A camera crane turns on its base through 170° each way, driven by a pinion of module 2 with 30 teeth, 210 mm from the swing axis; this is the wheel that the pinion drives, at 6:1. It hangs under a hub with a spigot 99.97 mm across and 6 mm long, a flange 162 mm across and six M6 screws on a 145 mm circle. The pinion is split at the wheel's mid-height into two halves, about 8 mm thick each, sprung against opposite flanks with 100 N. Peak torque at the wheel is 65 N m. It runs greased inside a closed case, with a fixed plate 4 mm above it. Twelve a year are needed.

The ratio and the centre distance fix 180 teeth and a 360 mm pitch circle. With 170° of travel each way, nearly the whole rim is used, so a sector would save little.

Peak torque gives 65 / 0.18 = 361 N at the teeth, and the springs add 100 N. Each pinion half covers 6 mm of the 12 mm face. Bending is then about 461 / (6 × 2 × 0.46) = 84 MPa, modest for C45, which also wears better than aluminium under a constantly sprung mesh.

The blank is laser-cut, drilled, bored to 100 mm while held on its own screws, and hobbed on that bore, so the teeth run true to the spigot. Nine 74 mm holes take out weight. They leave 12 mm spokes and a 14.5 mm rim under the tooth roots, and stay 8 mm outside the hub's flange. The steel is blackened.

CAD program (CadQuery, mm):

```python
"""Swing gear."""

import math
import cadquery as cq

RING_INNER_PCD = 145
SWING_MODULE = 2
SWING_TEETH = 180
SWING_BACKLASH = 0.08
GEAR_T = 12
GEAR_BORE = 100
GEAR_BOLTS = 6
CLEARANCE = {2.5: 2.9, 3: 3.4, 4: 4.5, 5: 5.5, 6: 6.6, 8: 9, 10: 11}
LEAD_IN = 0.5


def polar(r, angle):
    return r * math.cos(math.radians(angle)), r * math.sin(math.radians(angle))


def gear(module, teeth, backlash):
    """An involute gear of 20 degrees, with a tooth on +x."""
    pitch = module * teeth / 2
    base, root, tip = pitch * math.cos(math.radians(20)), pitch - 1.25 * module, pitch + module
    involute = lambda r: math.degrees(math.sqrt((r / base) ** 2 - 1) - math.acos(base / r))
    half = lambda r: math.degrees((math.pi * module / 2 - backlash) / 2 / pitch) + involute(pitch) - involute(max(r, base))
    outline = cq.Workplane("XY").moveTo(*polar(root, -half(root)))
    for k in range(teeth):
        at = k * 360 / teeth
        if k:
            outline = outline.lineTo(*polar(root, at - half(root)))
        outline = (
            outline
            .threePointArc(polar(pitch, at - half(pitch)), polar(tip, at - half(tip)))
            .threePointArc(polar(tip, at), polar(tip, at + half(tip)))
            .threePointArc(polar(pitch, at + half(pitch)), polar(root, at + half(root)))
        )
    return outline.close()


wheel = (
    gear(SWING_MODULE, SWING_TEETH, SWING_BACKLASH)
    .polarArray(126, 0, 360, 9)
    .circle(37)
    .extrude(GEAR_T)
)
wheel = (
    wheel.faces(">Z").workplane(origin=(0, 0, GEAR_T))
    .cskHole(GEAR_BORE, GEAR_BORE + 2 * LEAD_IN, 90)
)
wheel = (
    wheel.faces(">Z").workplane(origin=(0, 0, GEAR_T))
    .polarArray(RING_INNER_PCD / 2, 0, 360, GEAR_BOLTS)
    .hole(CLEARANCE[6])
)

result = wheel
```
